A press ram pushes a nitrided steel screw through this nut to spin it, and the nut drives the gears of a tapping unit with 8.3 N m; the screw is 20 mm across, with four left-hand starts, 32 mm lead, lands 2.85 mm wide along the axis and a 12.5 mm root, and loads the nut with up to 2.3 kN either way while rubbing at up to 0.68 m/s. Heights count from the floor of the gear cavity: ball bearings of 30 mm bore sit at -13 to 0 and 14 to 27 mm, and a gear with a 34 mm bore and four flats 31 mm apart sits at 2 to 14 mm. Below the lower bearing the case has a 29.2 mm bore down to -36 mm, where grease arrives through the wall at -17.5 mm once a shift; 12 nuts are needed a year.

Wear on the thread flanks decides this nut. It is turned from CuSn12, which runs well on nitrided steel; a form tool cuts the helix, and the flats are milled.

The thread is 62 mm long, so the flanks offer π/4 x (20² - 15.2²) x 4 x 62/32 = 1,030 mm². That gives 2.2 MPa, and at 0.68 m/s a pv of 1.5 MPa m/s, against the 1.7 I allow for greased bronze. Of that length, 22 mm is a skirt below the lower bearing. Without it pressure would be 3.5 MPa and pv 2.4. The skirt is 29 mm across, so the 30 mm bearing passes over it.

A groove round the skirt, 5 mm wide and 1 mm deep, collects grease at any angle and feeds it through two 3 mm holes into the thread. The gear is pressed on four flats, which carry the torque without a key. A 37 mm shoulder below it rests on the lower bearing's inner ring and takes the downward thrust.

The model, in CadQuery:

```python
"""Drive nut. z = 0 is the floor of the gear cavity. Four flats drive the main gear, which is pressed on them."""

import cadquery as cq

TIGHT = 0.03
JOURNAL_OVER = 0.005
CASE_H = 53
COVER_T = 16
SCREW_D = 20
SCREW_L = 178
LEAD = 32
STARTS = 4
GROOVE_W = 5.15
SCREW_PLAY = 0.15
NUT_BORE = 15.2
SKIRT_D = 29
SKIRT_L = 22
GEAR_SEAT_D = 34
GEAR_SEAT_FLATS = 31
GREASE_Z, GREASE_W, GREASE_DEPTH, GREASE_HOLE_D = 21.5, 5, 1, 3  # a groove round the nut's skirt feeds two holes into its thread
GEAR_W = 10
GEAR_HUB = 2
NUT_BEARING = dict(bore=30, width=13, shoulder=37)  # 6006
CAVITY_H = GEAR_W + 2 * GEAR_HUB
CAVITY_FLOOR = CASE_H - CAVITY_H


def nut_groove():
    """Width of the drive nut's grooves, and a height under the nut at which one takes the screw's land on +x."""
    first_land, pitch = CAVITY_H + COVER_T - SCREW_L - 1, LEAD / STARTS
    return pitch - GROOVE_W + SCREW_PLAY, (first_land - SCREW_PLAY / 2) % pitch - 6 * pitch


def nut_profile():
    """Half the nut's section, as (radius, z), closed along the axis."""
    skirt = SKIRT_D / 2
    journal = (NUT_BEARING["bore"] + JOURNAL_OVER) / 2
    shoulder = NUT_BEARING["shoulder"] / 2
    seat = (GEAR_SEAT_D + TIGHT) / 2
    return [
        (0, low),
        (skirt - 0.5, low),
        (skirt, low + 0.5),
        (skirt, -NUT_BEARING["width"]),
        (journal, 0.5 - NUT_BEARING["width"]),
        (journal, 0),
        (shoulder, 0),
        (shoulder, GEAR_HUB),
        (seat, GEAR_HUB),
        (seat, CAVITY_H - 0.5),
        (seat - 0.5, CAVITY_H),
        (journal, CAVITY_H),
        (journal, high - 0.5),
        (journal - 0.5, high),
        (0, high),
    ]


(width, z0), low, high = nut_groove(), -NUT_BEARING["width"] - SKIRT_L, CAVITY_H + NUT_BEARING["width"]
grease_z = GREASE_Z - CAVITY_FLOOR

nut = cq.Workplane("XZ").polyline(nut_profile()).close().revolve(360, (0, 0), (0, 1))

# four flats on the gear seat
flats = (
    cq.Workplane("XY", origin=(0, 0, GEAR_HUB))
    .circle(GEAR_SEAT_D)
    .rect(GEAR_SEAT_FLATS + TIGHT, GEAR_SEAT_FLATS + TIGHT)
    .extrude(CAVITY_H)
)
nut = nut.cut(flats)

# grease groove round the skirt
grease_groove = (
    cq.Workplane("XY", origin=(0, 0, grease_z - GREASE_W / 2))
    .circle(SKIRT_D / 2 + GREASE_DEPTH)
    .circle(SKIRT_D / 2 - GREASE_DEPTH)
    .extrude(GREASE_W)
)
nut = nut.cut(grease_groove)

# bore
nut = nut.cut(cq.Workplane("XY", origin=(0, 0, low)).circle(NUT_BORE / 2).extrude(high - low))

# left-hand square grooves; the first begins on +x with its lower flank at z0
groove_d0, groove_d1 = NUT_BORE - 2, SCREW_D + SCREW_PLAY
helix = cq.Wire.makeHelix(LEAD, LEAD, groove_d0 / 2, lefthand=True)
groove = (
    cq.Workplane("XZ", origin=(groove_d0 / 2, 0, 0))
    .rect((groove_d1 - groove_d0) / 2, width, centered=False)
    .sweep(cq.Workplane(obj=helix), isFrenet=True)
)
for start in range(STARTS):
    for turn in range(3):
        nut = nut.cut(
            groove.rotate((0, 0, 0), (0, 0, 1), 360 * start / STARTS).translate((0, 0, z0 + turn * LEAD))
        )

# two grease holes, drilled in line across the skirt
grease_holes = (
    cq.Workplane("YZ", origin=(0, 0, grease_z))
    .circle(GREASE_HOLE_D / 2)
    .extrude(SKIRT_D / 2, both=True)
)
nut = nut.cut(grease_holes)

result = nut
```
